This member joins the left front caster of a ride-on-size mower to its lower frame. Positions are in mm: x to the rear from the drive axle, y to the right from the middle, z up from the ground.

- Front end: meets an upright head tube, 64 across, at x -1050, y -462, with the joint at z 362.
- Rear end: meets a 40 mm frame tube that runs fore and aft at y -275, z 335, with the joint at x -252.
- In between it lies level at y -345, z 447. Two brackets grip it there at x -800 and -363, with cheeks 40.2 apart.
- A strut to the lower frame supports it at x -690.
- Load: 2 kN upward from the caster in a bump, acting up to 69 mm ahead of the head tube's axis.
- Outdoor use; all neighbours are steel; 1,000 a year.

The brackets' cheeks ask for 40 mm across, and the line has to change direction twice, so one bent round tube does the job without a joint in the middle. The worst section is at the strut. There 2 kN acts on a lever of 1,119 - 690 = 429 mm, which is 858 N m. A tube of 40 x 2.5 has a section modulus of 2,600 mm³, so it sees 330 MPa if nothing else helps, or 340 with the twist from the 117 mm sideways offset. S235 would yield; S355 holds, with little to spare.

The two bends turn about 35 and 70 degrees. Both use a 70 mm mean radius, so one bending die makes them. A hole saw notches the ends 0.2 mm over the tubes they meet, 64 in front and 40 behind. The rail then sits against its neighbours with a close gap for welding.

The part in CadQuery (millimetres):

```python
"""Left rail."""

import cadquery as cq
import math

RAIL_D = 40
TUBE_WALL = 2.5
RAIL_BEND = 70
NOTCH_PLAY = 0.2
CASTER_X, CASTER_Y = -1050, 462
HEAD_TUBE_D = 64
RAIL_Y, RAIL_Z = 345, 447
LOWER_Y = 275
LOWER_Z = 335
RAIL_PATH = [(CASTER_X, CASTER_Y, 362), (-845, RAIL_Y, RAIL_Z), (-300, RAIL_Y, RAIL_Z), (-252, LOWER_Y, LOWER_Z)]


def bent_path(path, bend):
    """A wire along the points of a path, with its corners rounded."""
    spots = [cq.Vector(*p) for p in path]
    edges, last = [], spots[0]
    for before, spot, after in zip(spots, spots[1:], spots[2:]):
        back, on = (before - spot).normalized(), (after - spot).normalized()
        half = back.getAngle(on) / 2
        start = spot + back * (bend / math.tan(half))
        middle = spot + (back + on).normalized() * (bend / math.sin(half) - bend)
        end = spot + on * (bend / math.tan(half))
        edges += [cq.Edge.makeLine(last, start), cq.Edge.makeThreePointArc(start, middle, end)]
        last = end
    edges.append(cq.Edge.makeLine(last, spots[-1]))
    return cq.Wire.assembleEdges(edges)


def tube(path, d, wall, bend):
    """A tube along a path."""
    way = cq.Vector(*path[1]) - cq.Vector(*path[0])
    return (
        cq.Workplane(cq.Plane(origin=path[0], normal=way))
        .circle(d / 2)
        .circle(d / 2 - wall)
        .sweep(bent_path(path, bend))
    )


def notch(spot, plane, d, reach=50):
    """The hole saw's cut that fits a tube's end to another tube of diameter d."""
    return cq.Workplane(plane, origin=spot).circle((d + NOTCH_PLAY) / 2).extrude(reach, both=True)


def rail_path(side):
    return [(x, side * y, z) for x, y, z in RAIL_PATH]


side = -1
path = rail_path(side)

result = (
    tube(path, RAIL_D, TUBE_WALL, RAIL_BEND)
    .cut(notch(path[0], "XY", HEAD_TUBE_D))
    .cut(notch(path[-1], "YZ", RAIL_D))
)
```
